Design the hand-turned piece that takes up cable slack on a bicycle brake lever. Distances are from the flat end of the lever's nose.
- The nose has an M10 x 1 thread, full for 11 mm. Go no deeper than 12.5 mm, because other parts move beyond.
- A lock ring, 5 mm wide, runs on the same thread outside the nose.
- Take-up: at least 5 mm, with 5 mm of full thread still in the nose.
- The brake housing ends in a ferrule up to 6 mm across and pushes with 1,000 N.
- The 1.6 mm wire runs on through the nose, swinging up to 6° off the axis.
- The wire is laid in from the side. The housing goes in from the end.
- Fingers must turn it in the wet.

Expect salt and mud, and 200,000 a year.

Turned 6061 bar suits a hollow, threaded piece, and black anodising protects it. The thread part is 17.2 mm long: 5.5 mm for the ring and its gap, then 11.7 mm in the nose. Out by 5.5 mm, it keeps 5 mm of full thread there. Nothing holds the 0.5 mm gap: with the ring run back against the shoulder, the screw goes 12.2 mm deep, which is still within the limit. A thread part 0.5 mm longer would give 6 mm of take-up, but could go 12.7 mm deep, 0.2 mm past the limit. A 2 mm relief at the shoulder lets the threading tool run out.

The ferrule sits in a 6.1 mm bore, 9 mm deep, against a step with a 2.5 mm wire hole. Beyond that, a 5.5 mm throat opens toward the lever. Over its length the wire swings about 1.6 mm sideways, so it stays off the wall.

The head is a bullet, 15 mm at its widest, with four broad flutes for the fingers. They are cut to 5.7 mm from the axis, which leaves 2.6 mm of wall round the ferrule at their floors. A 2 mm slot runs the full length for the wire.

The model, in FreeCAD:

```python
"""Barrel adjuster, from its shoulder; z runs toward the housing. With the ring against the nose and the 0.5 mm gap open, the nose's end is at z = -5.5."""

import FreeCAD as App
import Part
from FreeCAD import Vector

THREAD_D = 10
THREAD_LEAD = 0.5
WIRE_SLOT_W = 2  # passes the standard 1.6 mm brake wire
LOCK_W = 5
SHOULDER_GAP = 0.5
BARREL_BACK_D, BARREL_D, BARREL_END_D, BARREL_WAIST, BARREL_L, BARREL_END_R = 13, 15, 8.5, 5.5, 15.5, 1.5
FLUTES, FLUTE_R, FLUTE_FLOOR = 4, 10, 5.7
RELIEF_D, RELIEF_W, SCREW_CHAMFER, TAKE_UP, ENGAGED = 8.6, 2, 0.7, 5.5, 5
SCREW_L = SHOULDER_GAP + LOCK_W + THREAD_LEAD + ENGAGED + TAKE_UP + SCREW_CHAMFER  # at most LOCK_W + 12.5, as the gap can close
FERRULE_D, FERRULE_L = 6.1, 9  # seat for the ferrule of standard 5 mm brake housing
WIRE_HOLE_D, THROAT_D, THROAT_L, THROAT_MOUTH_D = 2.5, 5.5, 14, 6.5
DRILL_POINT = 0.3  # length of a 118 degree point, in diameters

Z_AXIS = Vector(0, 0, 1)


def arc_edge(centre, start, end):
    """The shorter arc about centre, from start to end."""
    radius = (start - centre).Length
    middle = centre + ((start - centre) + (end - centre)).normalize() * radius
    return Part.Arc(start, middle, end).toShape()


def waist_centre(r, z):
    """Centre of the arc that is upright at the waist and passes through (r, z)."""
    dr, dz = BARREL_D / 2 - r, z - BARREL_WAIST
    radius = (dr**2 + dz**2) / (2 * dr)
    return Vector(BARREL_D / 2 - radius, 0, BARREL_WAIST)


def barrel_profile():
    """The bullet-shaped head (r, z), from its shoulder to its end."""
    waist = Vector(BARREL_D / 2, 0, BARREL_WAIST)
    back = Vector(BARREL_BACK_D / 2, 0, 0)
    back_centre = waist_centre(BARREL_BACK_D / 2, 0)
    end_centre = waist_centre(BARREL_END_D / 2, BARREL_L)

    # rounding of the end, tangent to the arc and to the end face
    end_radius = (waist - end_centre).Length
    round_z = BARREL_L - BARREL_END_R
    round_r = end_centre.x + ((end_radius - BARREL_END_R) ** 2 - (round_z - BARREL_WAIST) ** 2) ** 0.5
    round_centre = Vector(round_r, 0, round_z)
    round_start = end_centre + (round_centre - end_centre).normalize() * end_radius
    round_end = Vector(round_r, 0, BARREL_L)

    top, bottom = Vector(0, 0, BARREL_L), Vector(0, 0, 0)
    return Part.Face(Part.Wire([
        arc_edge(back_centre, back, waist),
        arc_edge(end_centre, waist, round_start),
        arc_edge(round_centre, round_start, round_end),
        Part.makeLine(round_end, top),
        Part.makeLine(top, bottom),
        Part.makeLine(bottom, back),
    ]))


def turned(points):
    """Solid of revolution about z from its (r, z) outline."""
    outline = [Vector(r, 0, z) for r, z in points]
    face = Part.Face(Part.makePolygon(outline + outline[:1]))
    return face.revolve(Vector(0, 0, 0), Z_AXIS, 360)


thread, relief = THREAD_D / 2, RELIEF_D / 2
head = barrel_profile().revolve(Vector(0, 0, 0), Z_AXIS, 360)
screw = turned([(0, 0), (0, -SCREW_L), (thread - SCREW_CHAMFER, -SCREW_L), (thread, SCREW_CHAMFER - SCREW_L),
                (thread, -RELIEF_W), (relief, -RELIEF_W), (relief, 0)])
flute = Part.makeCylinder(FLUTE_R, BARREL_L, Vector(FLUTE_FLOOR + FLUTE_R, 0, 0))
flutes = [flute.rotated(Vector(0, 0, 0), Z_AXIS, i * 360 / FLUTES) for i in range(FLUTES)]

# throat with its drill point and 45 degree mouth
throat_r, mouth_r = THROAT_D / 2, THROAT_MOUTH_D / 2
throat = turned([(0, -SCREW_L), (mouth_r, -SCREW_L), (throat_r, mouth_r - throat_r - SCREW_L),
                 (throat_r, THROAT_L - SCREW_L), (0, THROAT_L - SCREW_L + DRILL_POINT * THROAT_D)])
wire_slot = Part.makeBox(BARREL_D, WIRE_SLOT_W, SCREW_L + BARREL_L, Vector(-BARREL_D, -WIRE_SLOT_W / 2, -SCREW_L))

wire_hole = Part.makeCylinder(WIRE_HOLE_D / 2, SCREW_L + BARREL_L, Vector(0, 0, -SCREW_L))
ferrule_seat = Part.makeCylinder(FERRULE_D / 2, FERRULE_L, Vector(0, 0, BARREL_L - FERRULE_L))

result = head.fuse(screw).removeSplitter()
for tool in flutes + [wire_hole, ferrule_seat, throat, wire_slot]:
    result = result.cut(tool)
result = result.removeSplitter()
Part.show(result)
```
